If a one-seat rescue multicopter tips onto its roof, a hoop behind the pilot's head keeps it off him; this part is one side of that hoop. Heights are from the top face of the 25 mm square side tube on which it stands, and widths from the craft's middle plane. The foot is centred 240 mm out at height 0. The head meets the flat underside of a 25 mm square crossbar, centred 112 mm out at height 725 mm. A 20 mm square stay also lands on the rear of the head. All of these are welded 6061. At rest on its roof, the craft may put its whole 2.85 kN on one side. A hundred are made a year.

Between its two seats the tube rises 725 mm and leans in 128 mm, so it is 736 mm long at 10° from upright. I use 25 x 25 x 1.5 mm 6061-T6 tube, as wide as the tubes it joins, and weld it.

2.85 kN on 141 mm² is 20 MPa. Buckling with pinned ends would take about 16 kN. The lean adds bending: 2.85 kN x 128 mm, shared by the hoop's four welded ends, is 91 N m each, or 87 MPa. The total of 107 MPa is only just under the 110 MPa of welded 6061, so the hoop has to be tested, at rest and in a tumble.

Both ends are sawn at the 10° lean, so that they lie flat on the level faces above and below without packing. A 3 mm vent at mid-length, in the inboard wall, lets air out as the second end is welded shut.

The model, in build123d:

```python
"""Hoop upright. The solid lies along x, from the middle of its foot at the origin to its head; z points outboard.

HIGH_Z, TOP_Z and HOOP_Z are heights on the craft, where TOP_Z is the brief's height 0."""

import math
from collections import namedtuple
from build123d import *

X, Y, Z = Vector(1, 0, 0), Vector(0, 1, 0), Vector(0, 0, 1)
UP = (Align.CENTER, Align.CENTER, Align.MIN)
TUBE, TUBE_WALL, VENT_D = 25, 1.5, 3
HALF = TUBE / 2
SQUARE = ("box", TUBE, TUBE, TUBE_WALL)
TRUSS_Y = 240
HIGH_Z = 900
HOOP_Z = 1650
HOOP_Y = 112


def facing(point, way, along=None):
    """A place at point whose z axis is way."""
    way = Vector(way).normalized()
    along = Vector(along) if along else (X if abs(way.X) < 0.9 else Y)
    return Location(Plane(Vector(point), x_dir=along - way * along.dot(way), z_dir=way))


def spot(place, *point):
    return (place * Pos(*point)).position


def way_of(place, way=Z):
    return spot(place, *way) - place.position


Notch = namedtuple("Notch", "d axis")  # an end that is fitted to a round tube
Member = namedtuple("Member", "section a b start end side holes", defaults=(Y, ()))


def place_of(member):
    along = (member.b - member.a).normalized()
    return Location(Plane(member.a, x_dir=along, z_dir=along.cross(member.side)))


def local(member, way):
    return way_of(place_of(member).inverse(), way)


def holes_of(member):
    """Its own holes, or else a vent for welding."""
    holes = member.holes or [((member.b - member.a).length / 2, -Z, VENT_D, False)]
    return [(Vector(at) if isinstance(at, tuple) else X * at, *rest) for at, *rest in holes]


TOP_Z = HIGH_Z + HALF
HOOP_UPRIGHT = Member(SQUARE, Vector(0, TRUSS_Y, TOP_Z), Vector(0, HOOP_Y, HOOP_Z - HALF), Z, Z, X)
member = HOOP_UPRIGHT
vented = True

kind, width, height, wall = member.section
length = (member.b - member.a).length
with BuildPart() as tube:
    with BuildSketch(Plane.YZ.offset(-2 * height)):
        if kind == "box":
            Rectangle(width, height)
            Rectangle(width - 2 * wall, height - 2 * wall, mode=Mode.SUBTRACT)
        else:
            Circle(width / 2)
            Circle(width / 2 - wall, mode=Mode.SUBTRACT)
    extrude(amount=length + 4 * height)
    for cut, at, inward in ((member.start, 0, 1), (member.end, length, -1)):
        normal = X if isinstance(cut, Notch) else local(member, cut)
        split(bisect_by=Plane((at, 0, 0), z_dir=normal * math.copysign(1, normal.X * inward)))
        if isinstance(cut, Notch):
            with Locations(facing((at, 0, 0), local(member, cut.axis))):
                Cylinder(cut.d / 2, 4 * cut.d, mode=Mode.SUBTRACT)
    for at, way, d, both in holes_of(member) * vented:
        with Locations(facing(at, way)):
            Cylinder(d / 2, 2 * max(width, height), align=Align.CENTER if both else UP, mode=Mode.SUBTRACT)

result = tube.part
```
